- One of two uprights of a weight-stack tower, the one without pulleys.
- Heights are from the floor. It stands on a 5 mm foot plate and ends level with the head tube's top at 1,545 mm, under a plastic cap.
- Welded to its inner face: a sill (25 to 75 mm), a rod bracket (1,294 to 1,306 mm) and the head tube (1,495 to 1,545 mm). Sill and head tube are 120 mm deep.
- Four shroud brackets are screwed to the inner face with M6 screws, 41 mm either side of the middle, at 200 and 1,230 mm.
- Carries about 1 kN downward.
- The machine is close to its mass limit.
- Indoor gym; 300 a year.

About 1 kN on a post this size is next to nothing: some 810 mm² of steel sees little more than 1 MPa. What counts is a straight, flat face to weld to and low mass. I use S235 box tube, 50 × 120 mm, as deep as the sill and head tube, so the joints are flush front and back. A 2.5 mm wall instead of 3 mm saves about 2 kg.

The post is 1,540 mm long, cut square at both ends. Its top stays open, because the cap covers it.

Nobody can hold a nut inside a closed tube. The four bracket screws therefore go into M6 rivet nuts, set in 9 mm holes through the inner wall only. The tube is sawn, drilled in a jig, welded and powder coated, and the rivet nuts go in last.

CAD program (FreeCAD, mm):

```python
"""Front post."""

import FreeCAD as App
import Part
from FreeCAD import Vector

TUBE_W, TUBE_D, WALL, CORNER = 50, 120, 3, 5
PLATE = 5
RIVET_NUT = (9, 6, 12)  # M6 with a flush head
HALF_W = TUBE_W / 2
SIDES = -1, 1
TOWER_H = 1545
TOWER_TUBE = (TUBE_W, TUBE_D, 2.5)
SHROUD_T = 1
SHROUD_Y = 92
BRACKET_HOLES = (28, 50)
BRACKET_Z = (200, 1230)


def rounded_bar(z0, z1, w, h, radius):
    """Solid bar along z with rounded corners."""
    bar = Part.makeBox(w, h, z1 - z0, Vector(-w / 2, -h / 2, z0))
    upright = [e for e in bar.Edges if abs(e.tangentAt(e.FirstParameter).z) > 0.9]
    return bar.makeFillet(radius, upright)


def box_tube(z0, z1, w=TUBE_W, h=TUBE_D, wall=WALL):
    """Box tube along z."""
    outer = rounded_bar(z0, z1, w, h, CORNER)
    inner = rounded_bar(z0, z1, w - 2 * wall, h - 2 * wall, CORNER - wall)
    return outer.cut(inner)


def bracket_holes():
    y = SHROUD_Y - SHROUD_T - BRACKET_HOLES[1]
    return [(s * y, z) for s in SIDES for z in BRACKET_Z]


piece = box_tube(PLATE, TOWER_H, *TOWER_TUBE)
holes = [
    Part.makeCylinder(RIVET_NUT[0] / 2, WALL, Vector(HALF_W, y, z), Vector(-1, 0, 0))
    for y, z in bracket_holes()
]

result = piece.cut(holes)
Part.show(result)
```
